- Closes a cable opening in the wall of an electrics bay, against dust and splashes (IP44).
- The opening is 76 x 30 with 10 mm corners, in a flat steel wall. Datum: its centre.
- A steel frame, 110 x 46 with the same opening, presses the seal to the wall. Spacers 8 mm across at (±47, 0) stop the frame 2 mm from the wall.
- Six cables pass straight through: one of 12 mm, two of 8, two of 5 and one of 4.
- The cables already carry plugs that are larger than they are.
- No load but the cables' own stiffness; the vehicle shakes.
- 150 needed a year.

Closed-cell EPDM foam keeps water out and follows the cables. I take it 3 mm thick, so the frame squeezes it by a third before it meets the spacers. The outline matches the frame, 110 x 46.

Each cable hole is 0.5 mm smaller than its cable and grips it. The holes are spread so that at least 7.5 mm of foam remains between neighbours; the two thinnest cables on the left sit one above the other to save length. The spacer holes are 7.7 mm for 8 mm spacers, so the foam holds them while the frame goes on.

The sheet is laser-cut, which needs no die for 150 pieces. Plugs won't pass the holes, so a knife slits the foam from its edge to each hole when the cables are laid.

CAD program (FreeCAD, mm):

```python
"""Service seal."""

import FreeCAD as App
import Part
from FreeCAD import Vector

FOAM_T = 3
SPACER_D = 8
SPACER_HOLE = SPACER_D - 0.3  # the foam keeps hold of them
SEAL_PLATE = (110, 46)
SEAL_SCREWS = [(47, 0), (-47, 0)]
SEAL_HOLES = {
    "motor": {"power": (-18, 0, 12), "encoder": (18, 0, 5)},
    "service": {"power": (-28, 0, 12), "encoder": (-13, 6, 5), "release": (-13, -6, 4), "from isolator": (1, 0, 8), "to isolator": (16, 0, 8), "socket": (30, 0, 5)},
    "panel": {"keys": (-29, 5, 5), "release": (-29, -9, 4), "from isolator": (-12, 0, 8), "to isolator": (12, 0, 8), "socket": (31, 6, 5)},
    "signal": {k: (10 * k - 30, 0, 5) for k in range(7)},
    "charger": {"coil": (-26, 0, 8), "supply": (-4, 0, 10), "data": (18, 0, 5), "antenna": (30, 0, 3)},
    "antenna": {"antenna": (-20, 0, 3), "chopper": (12, 0, 10)},
}


def holes(plane, points, d, depth):
    """Holes that go from a plane against its normal."""
    return [
        Part.makeCylinder(d / 2, depth, Vector(x, y, -depth)).transformed(plane.toMatrix())
        for x, y in points
    ]


def level(z):
    return App.Placement(Vector(0, 0, z), App.Rotation())


name = "service"

length, width = SEAL_PLATE
seal = Part.makeBox(length, width, FOAM_T, Vector(-length / 2, -width / 2, 0))
seal = seal.makeFillet(6, [e for e in seal.Edges if e.BoundBox.ZLength > FOAM_T / 2])
cutters = holes(level(FOAM_T), SEAL_SCREWS, SPACER_HOLE, FOAM_T)
for along, across, d in SEAL_HOLES[name].values():
    cutters += holes(level(FOAM_T), [(along, across)], d - 0.5, FOAM_T)
seal = seal.cut(cutters)

result = seal
Part.show(result)
```
